Two spinning discs under the tail of a mopping robot scrub the floor. This is the cloth each disc carries, which the owner peels off and replaces. 100,000 a year for new robots, before spares.

- Disc: 120 mm across, flat underside 4 mm above the floor. A ring in its middle, 30 mm across, stands 1.8 mm down from that face. Hook-and-loop tape on the face holds the cloth.
- Disc axes: 132 mm apart, each 117.3 mm from the robot's centre. The cloths must not touch each other.
- The robot's outline has a radius of 173 mm; wipe past it, toward skirting boards.
- It turns at about 170 rpm under some 3 N, as the wheels' springs carry most of the robot, and has to follow joints between tiles.
- Water drips through from the disc.
- It is washed at 60 °C on ribs, then dried with warm air.

The two axes set the diameter. At 126 mm the cloths stay 6 mm apart, and each reaches 117.3 + 63 = 180 mm from the robot's centre, 7 mm past its outline. They also overhang the disc by 3 mm, so soft cloth meets the skirting board and not hard plastic. The 6 mm strip between them is left to the next pass.

The disc runs 4 mm above the floor. Cloth of just that thickness would hardly press, so it is 6 mm thick. Plain felt hardly gives, though: 3 N over its 117 cm² is only 0.26 kPa. It would lift the robot's tail by nearly 2 mm on the wheels' springs, and bridge the tile joints instead of dipping into them. So only its upper 2 mm are felt, just enough for the ring's 1.8 mm, and its lowest 4 mm are a soft pile. A pile of 2 mm under 4 mm of felt would have to be pressed to nothing; this one has to yield by half.

The pile's fibres are 7 µm thick, 1000 to the mm². Straight and upright, a polyester fibre of 10 GPa buckles at 0.18 µN, and is bent down to half its height at 0.25 µN. The cloth's 11.7 million fibres take 2.9 N for that, so the 3 N keep the tail down, and over a joint the pile springs back by up to 2 mm. The model below shows pile and felt as one solid, at their free height.

Needled polyester felt soaks up the water, spreads it, and bears washing at 60 °C, where wool would shrink. The pile is polyester too: a knitted microfibre plush, whose thin back counts toward the upper 2 mm. An open web of hot-melt glue bonds it to the felt; it lets the water through, and must melt well above 60 °C.

A 30.4 mm hole fits over the disc's ring with 0.2 mm all round, so the owner can't put the cloth on off centre. With no other feature, a steel-rule die cuts it in one stroke.

The part in build123d (millimetres):

```python
"""Mop pad. z = 0 is the side on the floor; the disc's face lies on z = 6. Soft pile up to z = 4, felt above it, drawn as one solid."""

from build123d import *

DRAFT = 0.5
MOP_D = 126
PAD_BITE = 2


def discs(d, *places):
    return Sketch([Face(Wire.make_circle(d / 2, Plane((x, y, 0)))) for x, y in places or [(0, 0)]])


def prism(sketch, z0, z1, draft=None, on=Plane.XY):
    """The sketch, laid at z0 and extruded to z1. It narrows on the way by its draft; faces up to 3 high take none."""
    draft = DRAFT * (abs(z1 - z0) > 3.01) if draft is None else draft
    solids = []
    for face in sketch.faces():
        solid = Solid.extrude(Pos(0, 0, z0) * face, (0, 0, z1 - z0))
        if draft:
            solid = solid.draft([f for f in solid.faces() if abs(f.normal_at().Z) < 0.5], Plane((0, 0, z0), z_dir=(0, 0, z1 - z0)), draft)
        solids.append(solid.transform_shape(on.reverse_transform) if on != Plane.XY else solid)
    return Part(solids)


def pad(sketch, z0, z1, draft=None, on=Plane.XY):
    add(prism(sketch, z0, z1, draft, on))


PAD_T = 4

with BuildPart() as cloth:
    pad(discs(MOP_D) - discs(30.4), 0, PAD_T + PAD_BITE, 0)

result = cloth.part
```
